We need 2,000 sliding jaws a year for a small gripper; two identical ones face each other, turned 180°. Datum: the sole, under the pad's inner end, where they meet; the jaw extends toward -y and opens 6.7 mm that way.

It slides in a greased, hardcoated T guide: 12.5 wide, 3.5 high, mouth 9 wide, floor at z = -0.03 mm. The body's top is at z = 6.97. Fingers sit on a pad 22.2 × 5.69 mm at z = 8.47, with 2 mm dowels at y = -3 and -20.5 and 4-40 screws at -6.4 and -17.5; they are changed often.

A 2.5 mm drive pin, dropped in from above at y = -14, stands in a blind hole in the piston below, reaches z = 3.67 and must stay in. A 2 mm pin at x = -3.2, y = 3.35 hangs 1.5 mm below the sole to link the jaws. A finger pushes outward with 45 N at z = 82.

The finger load tips the jaw, so bearing length matters most. A foot that stopped at y = 0 would have about 26 mm. The linking pin already sits past that line, so I carry it on a round tongue that reaches y = 7.2 mm. With the end chamfers, the foot then bears over 32.9 mm, and the reaction is 45 × 80 / 32.9 = 109 N. A matching pocket on the other side, 0.6 mm clear, takes the opposite jaw's tongue.

The foot is 12.44 by 3.44 mm, and the rib above is as wide as the pad. The jaw is milled from 16MnCr5 and case-hardened: repeated finger changes wear soft threads, and the foot slides on hardcoat. Sliding faces are ground afterwards.

The linking pin is pressed into a 1.985 mm hole, wet with retaining compound, as hardening may ease the hole. The drive pin has a 2.52 mm slip-fit hole, threaded M3 at the top so that a set screw keeps it in. The screw stops 0.5 mm, one turn, short of the pin and is held there by thread locker: tightened on the pin, it would jack the jaw against the guide's lips. The outer end steps down behind the pad to body height.

The model, in FreeCAD:

```python
"""Jaw. Origin under the pad's inner end, on the foot's sole; the jaw lies toward -y."""

import math
import FreeCAD as App
import Part
from FreeCAD import Vector

M3 = (3, 0.5, 2.5)
UNC_4_40 = (2.845, 0.635, 2.25)
DRILL_POINT = 140
REAM_ROOM = 0.6  # drilled hole under a reamer
REAM_STOCK = 0.2  # on the diameter
EDGE = 0.2  # broken edges and the mouths of small holes
LEAD_IN = 0.3  # where a part is put into a hole
HEIGHT = 28  # top of the body; this, FLOOR_Z, JAW_Z and PAD_Z are measured from the body's underside, not from the sole
FLOOR_Z = 21  # floor of the jaw guide
GUIDE_W = 12.5
GUIDE_H = 3.5
STROKE = 6.7
GUIDE_PLAY = 0.03  # a side; the hardcoat takes 0.012 of it, and the jaws are ground to suit
JAW_Z = FLOOR_Z + GUIDE_PLAY
JAW_LENGTH, PAD_LENGTH, PAD_W, PAD_Z = 26.6, 22.2, 5.69, 29.5
FOOT_W, FOOT_H = GUIDE_W - 2 * GUIDE_PLAY, GUIDE_H - 2 * GUIDE_PLAY
JAW_H, STEP_H = PAD_Z - JAW_Z, HEIGHT - JAW_Z
FOOT_CHAMFER, ROOT_R = 0.5, 0.5
PAD_DOWEL, PAD_DOWEL_DEPTH, PAD_DOWELS = 2.005, 3, (3, 20.5)  # for the fingers' 2 mm dowels, from the inner end
PAD_THREAD, PAD_SCREWS = 4.8, (6.4, 17.5)  # 4-40 UNC for the fingers
TONGUE_R, TONGUE_Y = 5.2, 2  # the foot's round tongue, which reaches past the middle
TONGUE_GAP = 0.6  # between the tongue and the other jaw's pocket
TONGUE_LEAD = 0.6  # chamfers at its tip and on the other flank, which start the jaw into the guide and ride on the grease
POCKET_H = FOOT_H + TONGUE_GAP
DRIVE_Y = 14
DRIVE_HOLE = 2.52
SET_SCREW_THREAD = 5.1
COUPLING_PIN, COUPLING_X, COUPLING_Y = 2, 3.2, STROKE / 2
COUPLING_HOLE = COUPLING_PIN - 0.015
UP, DOWN = Vector(0, 0, 1), Vector(0, 0, -1)


def point_length(d):
    return d / 2 / math.tan(math.radians(DRILL_POINT / 2))


def pilot(d):
    """The stock drill that goes before a reamer."""
    return round((d - REAM_STOCK) * 20) / 20


def drilled(place, d, depth):
    """A blind hole that ends in the drill's point."""
    hole = Part.makeCylinder(d / 2, depth, place, DOWN)
    return hole.fuse(Part.makeCone(d / 2, 0, point_length(d), place + DOWN * depth, DOWN))


def chamfered(place, d, depth, mouth, direction=DOWN):
    hole = Part.makeCylinder(d / 2, depth, place, direction)
    return hole.fuse(Part.makeCone(d / 2 + mouth, d / 2, mouth, place, direction))


def reamed(place, d, depth, mouth):
    return chamfered(place, d, depth, mouth).fuse(drilled(place, pilot(d), depth + REAM_ROOM))


def foot_edge():
    """The foot's inner edge: the tongue's tip, the ends of the straight between tongue and pocket, and the pocket's tip."""
    tongue, pocket = Vector(-FOOT_W / 2, TONGUE_Y, 0), Vector(FOOT_W / 2, -TONGUE_Y, 0)
    tongue_r, pocket_r = TONGUE_R, TONGUE_R + TONGUE_GAP
    across = pocket - tongue
    turn = App.Rotation(UP, math.degrees(math.acos((tongue_r + pocket_r) / across.Length)))
    normal = turn.multVec(across)
    normal.normalize()
    return tongue + Vector(0, tongue_r, 0), tongue + normal * tongue_r, pocket - normal * pocket_r, pocket - Vector(0, pocket_r, 0)


def arc(start, end, centre):
    """The shorter arc from start to end."""
    middle = (start - centre) + (end - centre)
    middle.normalize()
    return Part.Arc(start, centre + middle * (start - centre).Length, end).toShape()


def diamond_bar(centre, u, v, length):
    """A square bar that cuts a chamfer where its axis lies on an edge."""
    points = [centre + u, centre + v, centre - u, centre - v, centre + u]
    return Part.Face(Part.makePolygon(points)).extrude(length)


reach = TONGUE_Y + TONGUE_R
tongue_tip, tongue_root, pocket_root, pocket_tip = foot_edge()

side, c = FOOT_W / 2, FOOT_CHAMFER
section = [
    (-side + c, 0), (side - c, 0), (side, c), (side, FOOT_H - c),
    (side - c, FOOT_H), (-side + c, FOOT_H), (-side, FOOT_H - c), (-side, c),
]
outline = Part.makePolygon([Vector(x, reach, z) for x, z in section + section[:1]])
foot = Part.Face(outline).extrude(Vector(0, -reach - JAW_LENGTH, 0))
rib = Part.makeBox(PAD_W, reach + JAW_LENGTH, JAW_H, Vector(-PAD_W / 2, -JAW_LENGTH, 0))
jaw = foot.fuse(rib).removeSplitter()
roots = [
    e for e in jaw.Edges
    if abs(e.CenterOfMass.z - FOOT_H) < 0.01 and abs(abs(e.CenterOfMass.x) - PAD_W / 2) < 0.01
]
jaw = jaw.makeFillet(ROOT_R, roots)

# The rib ends at the middle, and steps down behind the pad
for y, z in ((0, FOOT_H), (-PAD_LENGTH - JAW_LENGTH, STEP_H)):
    block = Part.makeBox(2 * FOOT_W, JAW_LENGTH, JAW_H, Vector(-FOOT_W, y, z))
    block = block.makeFillet(ROOT_R, [e for e in block.Edges if e.BoundBox.XLength > FOOT_W])
    jaw = jaw.cut(block)
jaw = jaw.removeSplitter()
jaw = jaw.makeChamfer(EDGE, [e for e in jaw.Edges if e.CenterOfMass.z > JAW_H - 0.01])

# The ends that bear when the fingers tip the jaw: its heel, and the tip of its tongue
jaw = jaw.makeChamfer(LEAD_IN, [e for e in jaw.Edges if e.CenterOfMass.y < -JAW_LENGTH + 0.01])
lead_x, lead_y, lead_z = Vector(TONGUE_LEAD, 0, 0), Vector(0, TONGUE_LEAD, 0), Vector(0, 0, TONGUE_LEAD)
for z in (0, FOOT_H):
    jaw = jaw.cut(diamond_bar(Vector(-FOOT_W, reach, z), lead_y, lead_z, Vector(2 * FOOT_W, 0, 0)))
for tip in (tongue_tip, pocket_tip):
    jaw = jaw.cut(diamond_bar(tip, lead_x, lead_y, Vector(0, 0, FOOT_H)))

# Tongue on one side, pocket for the other jaw's tongue on the other
around = Part.makePolygon([
    pocket_tip,
    Vector(FOOT_W, pocket_tip.y, 0),
    Vector(FOOT_W, 2 * reach, 0),
    Vector(-FOOT_W, 2 * reach, 0),
    Vector(-FOOT_W, reach, 0),
    tongue_tip,
])
outline = Part.Wire([
    arc(tongue_tip, tongue_root, tongue_tip - Vector(0, TONGUE_R, 0)),
    Part.LineSegment(tongue_root, pocket_root).toShape(),
    arc(pocket_root, pocket_tip, pocket_tip + Vector(0, TONGUE_R + TONGUE_GAP, 0)),
] + around.Edges)
pocket = Part.Face(outline).extrude(Vector(0, 0, POCKET_H))
pocket = pocket.makeFillet(ROOT_R, [e for e in pocket.Edges if e.CenterOfMass.z > POCKET_H - 0.01])
jaw = jaw.cut(pocket).removeSplitter()

# Holes for the coupling pin, the fingers' dowels and screws, and the drive pin with its set screw
holes = [
    chamfered(Vector(-COUPLING_X, COUPLING_Y, 0), COUPLING_HOLE, JAW_H, LEAD_IN, UP),
    Part.makeCone(COUPLING_HOLE / 2 + EDGE, COUPLING_HOLE / 2, EDGE, Vector(-COUPLING_X, COUPLING_Y, FOOT_H), DOWN),
]
for y in PAD_DOWELS:
    holes.append(reamed(Vector(0, -y, JAW_H), PAD_DOWEL, PAD_DOWEL_DEPTH, EDGE / 2))
for y in PAD_SCREWS:
    holes.append(Part.makeCylinder(UNC_4_40[0] / 2, PAD_THREAD, Vector(0, -y, JAW_H), DOWN))
    holes.append(Part.makeCylinder(UNC_4_40[2] / 2, JAW_H, Vector(0, -y, JAW_H), DOWN))
holes.append(Part.makeCylinder(M3[0] / 2, SET_SCREW_THREAD, Vector(0, -DRIVE_Y, JAW_H), DOWN))
holes.append(Part.makeCylinder(DRIVE_HOLE / 2, JAW_H, Vector(0, -DRIVE_Y, JAW_H), DOWN))
for hole in holes:
    jaw = jaw.cut(hole)

result = jaw.removeSplitter()
Part.show(result)
```
